- One of two plates that hold a robot wrist's pitch actuator; this one supports its free end.
- Datum: the pitch axis at the wrist's mid-plane; x towards the tool, z outward, mm.
- The forearm's end is a 20 mm thick block from x -78 to -52, with M4 threads at x -65, y ±13. Behind x -78 the forearm is 44 high and 54 wide, and the wrist should run flush with it.
- A 42 mm barrel turns about the axis and reaches z 19.
- A fixed 12 mm journal sticks out of it to z 24.
- The opposite plate holds the actuator's case, with its middle at z -16.5.
- Load on the journal: 18 N of weight, plus a 4.8 N m twist shared with the case.
- Rain and dust; screw heads must not catch.
- 20 a year.

Without a seat here, the actuator would hang from the opposite plate alone. The 4.8 N m twist acts over 38 mm between case and journal, so the journal sees about 126 + 18 = 144 N. In a 12 mm seat with 3.2 mm of full contact that's 3.8 MPa. The journal doesn't turn, so plain 6061 will do and no bush is needed.

I mill the cheek from plate, 17 mm thick, which brings it flush with the forearm at z 27. A 43.5 mm pocket, 10 mm deep, clears the turning barrel by 0.75 mm all round and 1 mm at its end. The journal's seat is bored below it from the same side, and 2.5 mm of metal closes the outside against dust.

The outline tapers from a 26 mm radius at the axis to the forearm's 44 mm. Two countersunk M4 holes keep the heads flush.

CAD program (CadQuery, mm):

```python
"""Right wrist cheek."""

import math
import cadquery as cq

CLEARANCE = {3: 3.4, 4: 4.5, 5: 5.5, 6: 6.6, 8: 9}
WRIST_W = 54
WRIST_R = 26
WRIST_GAP = 20
WRIST_H = 44
WRIST_SEAM = -78
WRIST_SCREW = (-65, 13)
CHEEK_BEVEL = 1.5
PITCH_D = 42

WRIST_SCREWS = [(WRIST_SCREW[0], s * WRIST_SCREW[1]) for s in (-1, 1)]


def make_right_wrist_cheek():
    """z runs outward from the wrist's middle."""
    inside, outside = WRIST_GAP / 2, WRIST_W / 2

    # where the straight sides touch the round end
    out = math.atan2(WRIST_H / 2, WRIST_SEAM) - math.acos(WRIST_R / math.hypot(WRIST_SEAM, WRIST_H / 2))
    x, y = WRIST_R * math.cos(out), WRIST_R * math.sin(out)

    cheek = (
        cq.Workplane("XY", origin=(0, 0, inside))
        .moveTo(x, y)
        .lineTo(WRIST_SEAM, WRIST_H / 2)
        .lineTo(WRIST_SEAM, -WRIST_H / 2)
        .lineTo(x, -y)
        .threePointArc((WRIST_R, 0), (x, y))
        .close()
        .extrude(outside - inside)
        .faces(">Z").edges().chamfer(CHEEK_BEVEL)
    )

    # For ISO 10642 heads.
    cheek = (
        cheek.faces(">Z").workplane(origin=(0, 0, outside))
        .pushPoints(WRIST_SCREWS)
        .cskHole(CLEARANCE[4], 2.24 * 4, 90)
    )

    # stepped recess in the inside face, with a lead on each step
    r = (PITCH_D + 1.5) / 2
    recess = (
        cq.Workplane("XZ")
        .polyline([
            (0, inside),
            (r + 0.5, inside),
            (r, inside + 0.5),
            (r, inside + 10),
            (6 + 0.3, inside + 10),
            (6, inside + 10 + 0.3),
            (6, inside + 10 + 4.5),
            (0, inside + 10 + 4.5),
        ])
        .close()
        .revolve(360, (0, 0, 0), (0, 1, 0))
    )
    return cheek.cut(recess)


result = make_right_wrist_cheek()
```
